Between the door openings at the front of a robot cell, 410 mm apart, a wall closes the gap from 135 mm above the floor up to the roof rail, 1,985 mm higher. Taking the middle of its foot as datum, a post 50 wide stands behind it, 35 to one side; the rail's lower outer edge has a radius of 6 and lies flush with the wall's face; a 20 kg door, 460 wide, hangs at each side edge on hinges 235 and 1,745 up; and floor brackets take M6 screws 100 to either side, 25 and 70 up. The wall must also keep the roof from swaying along the cell under a push of 160 N, and it is washed daily. Forty are made a year.

One sheet can be both guard and brace. I use 2 mm 304, laser-cut and folded, and weld it to the post and along its head to the rail.

In its own plane the flat alone has 2 x 402³ / 12 = 10.8 million mm⁴. Under 160 N its head moves 160 x 1,985³ / (3 x 193,000 x 10.8 million) = 0.2 mm.

The sheet reaches up to 215 mm past the post's face, and the doors hang on its edges. Each side therefore has a flange, 30 deep, folded at an inside radius of 2. The face stands 1.5 mm above the flanges. There its inner edge meets the rail's round corner, which leaves a groove for the weld.

The four bracket holes are 6.6 and are cut with the outline.

CAD program (CadQuery, mm):

```python
"""Infill panel, drawn lying on its outer face: the origin is the middle of its foot, Y runs up the wall and Z into the cell."""

import math

import cadquery as cq

CLEAR = {3: 3.4, 4: 4.5, 5: 5.5, 6: 6.6, 8: 9, 16: 17.5}  # ISO 273 medium
CELL_H = 2240
SKIRT_Z = 135
SKIN, FLANGE = 2, 30
BEAM_H = 120
ROOF_Z = CELL_H - BEAM_H
BAY_PITCH, OPENING = 1340, 930
SKIRT_HOLES, SKIRT_HOLE_OFF = (25, 70), 100  # pairs for floor brackets: over a panel's foot, and from its corner or its middle

PANEL_H, BEND = ROOF_Z - SKIRT_Z, 2 * SKIN  # BEND: outside radius
PANEL_LIP = 1.5  # a folded panel's face stands over its flanges and meets the rail's round corner, for the seam
INFILL_W = BAY_PITCH - OPENING

half = INFILL_W / 2
face_h = PANEL_H + PANEL_LIP
plate = (
    cq.Workplane("XY")
    .moveTo(0, face_h / 2)
    .rect(2 * (half - BEND), face_h)
    .pushPoints([(k * SKIRT_HOLE_OFF, y) for k in (-1, 1) for y in SKIRT_HOLES])
    .circle(CLEAR[6] / 2)
    .extrude(SKIN)
)

# A flange folded up square, with an inside radius of one thickness
bend_x, inside = half - BEND, BEND - SKIN
c45 = math.sqrt(0.5)
flange = (
    cq.Workplane("XZ")
    .moveTo(bend_x, 0)
    .threePointArc((bend_x + BEND * c45, BEND - BEND * c45), (half, BEND))
    .lineTo(half, FLANGE)
    .lineTo(half - SKIN, FLANGE)
    .lineTo(half - SKIN, BEND)
    .threePointArc((bend_x + inside * c45, BEND - inside * c45), (bend_x, SKIN))
    .close()
    .extrude(-PANEL_H)
)

result = plate.union(flange).union(flange.mirror("YZ"))
```
